Please design the front door of a cabinet that holds four reagent bottles. Datum: cabinet centre line, cabinet underside, y forward from its front face.

The cabinet is 505.6 mm wide. The opening to cover runs from the cabinet below, at z = 0, to a skirt at z = 367. On the left a piano hinge has its pin at x = -256.2, y = 1. Its leaf lies against the door's side at x = -252.8, with M4 screws at y = 13 and z = 95, 175 and 255. On the right a 20 N magnet stands out from the cabinet to y = 22.8 at x = 240, z = 240; it must hold the door by itself. A bow handle with two M4 threads 96 mm apart stands upright, centred on x = 205, z = 270.

The door is opened many times a day and wiped with 70% ethanol. We build 250 a year.

The magnet decides the material: the door itself is the strike plate, so it has to be magnetic steel. I take 1.21 mm DC01, powder coated.

All four edges are folded back 22 mm into a shallow tray. The front's inner face then lands on the magnet at y = 22.8, the rims stop 2 mm short of the cabinet, and the large face is stiff enough to pull by one side. The left rim also gives the hinge leaf its seat. Its three screws go into extruded, tapped collars, since the sheet alone is too thin for an M4 thread.

The door is 363 mm high and leaves 2 mm above and below. Two 4.5 mm holes take the handle's screws from inside. With the magnet 496 mm and the handle 461 mm from the pin, it opens with about 21.5 N.

It is punched and folded, and the rims are chamfered before the coat because hands reach them.

CAD program (FreeCAD, mm):

```python
"""Fluidics door. Here y counts from the cabinet's back; the cabinet's front face is at y = D."""

import FreeCAD as App
import Part
from FreeCAD import Vector

X, Y, Z = Vector(1, 0, 0), Vector(0, 1, 0), Vector(0, 0, 1)

T = 1.21  # cabinets and covers
COLLAR = 1.2  # height of an extruded, tapped collar
W, D, DOOR_Y = 508, 586, 610
FLUID_H = 423
SIDE_X = W / 2 - T
SKIRT = 56
KNUCKLE = 3.4
LEAF = 1.2
DOOR_PIN = Vector(-SIDE_X - KNUCKLE, D + 1, 175)
DOOR_SCREWS = [DOOR_PIN + Vector(KNUCKLE - LEAF, 12, z) for z in (-80, 0, 80)]
DOOR_HANDLE = Vector(205, DOOR_Y, 270)
HANDLE_PITCH = 96


def rounded_box(axis, low, high, radius):
    """A box between two corners; its edges along the axis at the door's front are rounded."""
    size = high - low
    box = Part.makeBox(size.x, size.y, size.z, low)
    edges = [
        e for e in box.Edges
        if abs(e.CenterOfMass.y - high.y) < 1e-6
        and abs(e.tangentAt(e.FirstParameter).dot(axis)) > 0.99
    ]
    return box.makeFillet(radius, edges)


def fold(axis, low, high, t):
    """Sheet folded square into a channel along the axis, open towards -y."""
    across = X + Z - axis
    outer = rounded_box(axis, low, high, 2 * t)
    inner = rounded_box(axis, low + across * t, high - across * t - Y * t, t)
    return outer.cut(inner)


height = FLUID_H

top = height - SKIRT - 2
sides = fold(Z, Vector(-SIDE_X, D + 2, 2 + 2 * T), Vector(SIDE_X, DOOR_Y, top - 2 * T), T)
ends = fold(X, Vector(-SIDE_X + 2 * T, D + 2, 2), Vector(SIDE_X - 2 * T, DOOR_Y, top), T)
piece = sides.fuse(ends).removeSplitter()

# Extruded and tapped holes for the hinge's screws
seats = [p + X * LEAF for p in DOOR_SCREWS]
collars = [Part.makeCylinder((4 + T) / 2, T + COLLAR, p, X) for p in seats]
piece = piece.fuse(collars).removeSplitter()
holes = [Part.makeCylinder(4 / 2, T + COLLAR, p, X) for p in seats]

# Holes for the handle's screws
for z in (-HANDLE_PITCH / 2, HANDLE_PITCH / 2):
    holes.append(Part.makeCylinder(4.5 / 2, 12, DOOR_HANDLE + Vector(0, -T - 6, z), Y))

result = piece.cut(holes).removeSplitter()
Part.show(result)
```
